The bearings of a 50,000 rpm vacuum pump must come out as one cartridge, and this is the cartridge's body, needed 1,000 times a year. It stands in a bore of 36 mm with 60.2 mm of height, and must be free to move slightly there, because the rotor passes critical speeds that have to be damped, with an oil filling allowed round it. Heights start at its lower end: the upper bearing, 24 mm across, is fixed from 48 to 54 mm under a ring threaded M28 × 1 and 5.5 mm high; the lower bearing's carrier, 27.99 mm across, slides from 1 to 44.9 mm and may rise 0.1 mm before it is stopped. A 30 N spring, 24.5 mm across, pushes up from the carrier, a 2 mm pin at 40.5 mm keeps the carrier from turning, and a 16 mm shaft runs through.

To be free yet centred, the sleeve hangs on three O-rings of 3 mm cord, in grooves round its outside. It is 35.8 mm across, so it meets the bore after 0.1 mm, which limits how far a knock can tilt the rotor. The space between the lower two rings holds the damping oil.

Inside, a web 3 mm thick does three things. The upper bearing sits on it, the spring presses against it from below, and the carrier's rim stops on it. Its 21 mm bore clears the shaft.

The carrier slides in a 28 mm bore, so I use stainless steel 420, turned, hardened to 34 HRC and ground on the seats. Under the two lower grooves 1.75 mm of wall remains.

The 2 mm pin hole is drilled right across. One side takes the pin; the other vents the space between the upper two O-rings, which would otherwise trap gas. A relief lets the thread end cleanly above the bearing seat.

CAD program (FreeCAD, mm):

```python
"""Spindle sleeve."""

import FreeCAD as App
import Part
from FreeCAD import Vector

BODY_D = 131
EDGE = 0.5
# A groove is (z, width, root): z is its middle, root a diameter
SQUEEZED = 0.75  # what is left of an O-ring's cord
BEARING_D = 24
BEARING_W = 6
Z_SLEEVE = 43
SLEEVE_H = 60
Z_UPPER_BEARING = 91
SLEEVE_D, SPINDLE_BORE, WEB_BORE, WEB_T = 35.8, 36, 21, 3  # in a knock the sleeve meets its bore before blades or armature touch
RING_THREAD = 28
DAMPER_CORD = 3
SLEEVE_GROOVES = [(z, 4, SPINDLE_BORE - 2 * SQUEEZED * DAMPER_CORD) for z in (8, 35, 49)]
WEB_TOP = Z_UPPER_BEARING - Z_SLEEVE
RING_SEAT = WEB_TOP + BEARING_W
RING_RELIEF = (RING_SEAT + 0.5, 2, RING_THREAD + 0.3)
CARRIER_BORE = 28
GUIDE_D = 2
GUIDE_Z = 40.5
SLEEVE = ([(SLEEVE_D, 0, 0.8), (SLEEVE_D, SLEEVE_H, 0.8)],
          [(CARRIER_BORE, 0, EDGE), (CARRIER_BORE, WEB_TOP - WEB_T), (WEB_BORE, WEB_TOP - WEB_T), (WEB_BORE, WEB_TOP),
           (BEARING_D, WEB_TOP), (BEARING_D, RING_SEAT), (RING_THREAD, RING_SEAT), (RING_THREAD, SLEEVE_H)])


def contour(outline):
    """The closed contour of a turned outline as points in the XZ plane, with the chamfers cut."""
    outside, inside = outline
    loop = outside + inside[::-1]
    corners = [Vector(d / 2, 0, z) for d, z, *_ in loop]
    cut = []
    for i, (_, _, *size) in enumerate(loop):
        here, neighbours = corners[i], (corners[i - 1], corners[(i + 1) % len(loop)])
        if size:
            cut += [here + (other - here).normalize() * size[0] for other in neighbours]
        else:
            cut.append(here)
    return cut + cut[:1]


def section(outline, grooves=()):
    """Half the section of a turned piece, with the grooves in its outside."""
    half = Part.Face(Part.makePolygon(contour(outline)))
    for z, width, root in grooves:
        low, high = z - width / 2, z + width / 2
        inner, outer = root / 2, root / 2 + BODY_D
        groove = Part.Face(Part.makePolygon([
            Vector(inner, 0, low), Vector(outer, 0, low),
            Vector(outer, 0, high), Vector(inner, 0, high), Vector(inner, 0, low)]))
        half = half.cut(groove)
    return half.Faces[0]


sleeve = section(SLEEVE, SLEEVE_GROOVES).revolve(Vector(0, 0, 0), Vector(0, 0, 1), 360)

z, width, root = RING_RELIEF
relief = Part.makeCylinder(root / 2, width, Vector(0, 0, z - width / 2))
guide = Part.makeCylinder(GUIDE_D / 2, SPINDLE_BORE, Vector(-SPINDLE_BORE / 2, 0, GUIDE_Z), Vector(1, 0, 0))
sleeve = sleeve.cut(relief).cut(guide)

result = sleeve
Part.show(result)
```
